A tilting camera head has a weatherproof box on each side, one for a zoom camera and one for a lamp. One design serves both. The datum is the box's middle, on the tilt axis; x points away from the head, y forward, z up.

1. The module is 48 wide, 56 high and 99 mm long, and stands on a 25 mm foot that brings its lens to the box's middle. It is screwed from below by two M4 at y ±20.
2. The tilt hub meets the inner wall at x -48. It has a 32 mm spigot, and four M3 screws on a 41 mm circle.
3. A 4 mm stop pin sits in that wall at z 34, and takes 82 N.
4. Separate lids close front and back, and come off for service.
5. A sunshade needs M3 threads at y ±30, on top at x 0 and on the outer side at z 33.
6. The robot's head lies 125 mm below the axis, and the box tilts 90° each way.
7. Rain and sun. 200 a year.

Two open ends and four plain walls make this a length of tube. I take a 6063 extrusion, 96 × 114 mm with 4 mm walls, sawn to 110 mm. It has no seams for rain to enter, and it carries the module's heat to the outside.

The profile fills its inner corners by 13 mm. The lids' M3 threads go in there, 10 mm deep, with over 3 mm of metal between thread and room. No separate bosses are needed.

The room inside is 88 × 106 mm, which leaves space for cables round the module. With its lids on, each 8 mm thick, the box's corners swing at 85 mm radius, 40 mm clear of the head.

The inner wall is bored 32 mm for the hub, with its four threads and a reamed hole that grips the stop pin. The module's screws are countersunk in the floor. These holes and the sunshade's threads run through the walls into the room, so their screws, the hub's flange and the lids must all be set in sealant to keep the rain out. Because the shape is the same front to back, one part turned round serves both sides.

The part in build123d (millimetres):

```python
"""Pod housing."""

import math
from build123d import *

X, Y, Z = Vector(1, 0, 0), Vector(0, 1, 0), Vector(0, 0, 1)
SIDES = (-1, 1)  # back, front
ADD = Mode.ADD
CUT = Mode.SUBTRACT
CLEAR = {2: 2.4, 3: 3.4, 4: 4.5, 5: 5.5, 6: 6.6, 8: 9}  # clearance holes
PITCH = {3: 0.5, 4: 0.7, 5: 0.8, 6: 1, 8: 1.25, 12: 1.75}
seat_grip = 0.02
box_wall = 4
pod_size = (96, 114)
pod_length = 110
pod_screws = ((-41, 41), (-50, 50))
shield_screw_y = 30
shield_screw_z = 33
pod_corner = 13
pod_hub_circle = 41
stop_pin_r = 34
module_screw_ys = (-20, 20)


def facing(at, way, x=None):
    """The plane through a point whose normal is way."""
    way = Vector(way)
    return Plane(at, x_dir=x or (Y if abs(way.normalized().X) > 0.9 else X - way.normalized() * way.normalized().X), z_dir=way)


def athwart(y):
    return Plane.XZ.offset(-y)  # sketch in (x, z), normal -y


def outline(points, grow=0):
    """A face through points (u, v) or (u, v, corner radius), grown all round."""
    corners = [Vector(p[0], p[1]) for p in points]
    turn = math.copysign(1, sum(a.cross(b).Z for a, b in zip(corners, corners[1:] + corners[:1])))
    runs = []
    for a, b, c, p in zip(corners[-1:] + corners, corners, corners[1:] + corners[:1], points):
        u, v = (b - a).normalized(), (c - b).normalized()
        b = b + (u + v).cross(Z) * (turn * grow / (1 + u.dot(v)))
        if len(p) > 2 and p[2]:
            r = p[2] + grow * turn * math.copysign(1, u.cross(v).Z)
            half = math.acos(u.dot(v)) / 2
            runs.append((b - u * r * math.tan(half), b + (v - u).normalized() * r * (1 / math.cos(half) - 1), b + v * r * math.tan(half)))
        else:
            runs.append((b,))
    edges = []
    for run, following in zip(runs, runs[1:] + runs[:1]):
        if len(run) == 3:
            edges.append(Edge.make_three_point_arc(*run))
        if (following[0] - run[-1]).length > 1e-6:
            edges.append(Edge.make_line(run[-1], following[0]))
    return Face(Wire(edges))


def rectangle(u0, u1, v0, v1, r=0):
    return [(u0, v0, r), (u1, v0, r), (u1, v1, r), (u0, v1, r)]


def both_sides(half):
    """An outline from its half at positive u."""
    return list(half) + [(-p[0], *p[1:]) for p in reversed(half)]


def prism(plane, points, depth, mode=ADD, grow=0):
    extrude(plane * outline(points, grow), amount=depth, dir=plane.z_dir, mode=mode)


def rods(points, way, d, length, mode=ADD):
    """Cylinders that start at the points and run along way."""
    with Locations(*[facing(p, way).location for p in points]):
        Cylinder(d / 2, length, align=(Align.CENTER, Align.CENTER, Align.MIN), mode=mode)


def holes(points, way, d, depth):
    rods(points, way, d, depth, CUT)


def turned(profile, mode=ADD, at=Plane.XY, grow=0):
    """A profile (radius, z) revolved about the plane's normal."""
    revolve(at.location * (Plane.XZ * outline(profile, grow)), Axis(at.origin, at.z_dir), mode=mode)


def circle_of(d, count, z=0, start=0):
    return [(d / 2 * math.cos(a), d / 2 * math.sin(a), z) for a in (math.radians(start + 360 * k / count) for k in range(count))]


def grid(xs, ys, z=0):
    return [(x, y, z) for x in xs for y in ys]


def tapped(points, way, size, depth):
    """Blind tapped holes: the thread, and the tap drill three pitches deeper."""
    holes(points, way, size, depth)
    holes(points, way, size - PITCH[size], depth + 3 * PITCH[size])


def sunk(points, way, size, depth):
    """Countersunk clearance holes for ISO 10642 heads."""
    holes(points, way, CLEAR[size], depth)
    for point in points:
        turned([(0, 0), (1.12 * size, 0), (0, 1.12 * size)], CUT, facing(point, way))


def centred(size, r=0):
    return rectangle(-size[0] / 2, size[0] / 2, -size[1] / 2, size[1] / 2, r)


def profile_room(size, corner):
    x, y = size[0] / 2 - box_wall, size[1] / 2 - box_wall
    return both_sides([(x - corner, -y, 3), (x, corner - y, 3), (x, y - corner, 3), (x - corner, y, 3)])


def shield_screws():
    """The sunshade's threads, about the box's middle: point and outward way."""
    return [(Vector(at), way) for s in SIDES for at, way in (((0, s * shield_screw_y, pod_size[1] / 2), Z), ((pod_size[0] / 2, s * shield_screw_y, shield_screw_z), X))]


half = pod_length / 2
with BuildPart() as p:
    prism(athwart(half), centred(pod_size, 6), pod_length)
    prism(athwart(half), profile_room(pod_size, pod_corner), pod_length, CUT)
    for s in SIDES:
        tapped([(x, s * half, z) for x, z, _ in grid(*pod_screws)], Y * -s, 3, 10)
    holes([(-pod_size[0] / 2, 0, 0)], X, 32, box_wall)
    holes([(-pod_size[0] / 2, u, v) for u, v, _ in circle_of(pod_hub_circle, 4, start=45)], X, 3, box_wall)
    holes([(-pod_size[0] / 2, 0, stop_pin_r)], X, 4 - seat_grip, box_wall)
    for at, way in shield_screws():
        holes([at], -way, 3, box_wall)
    sunk([(0, y, -pod_size[1] / 2) for y in module_screw_ys], Z, 4, box_wall)

result = p.part
```
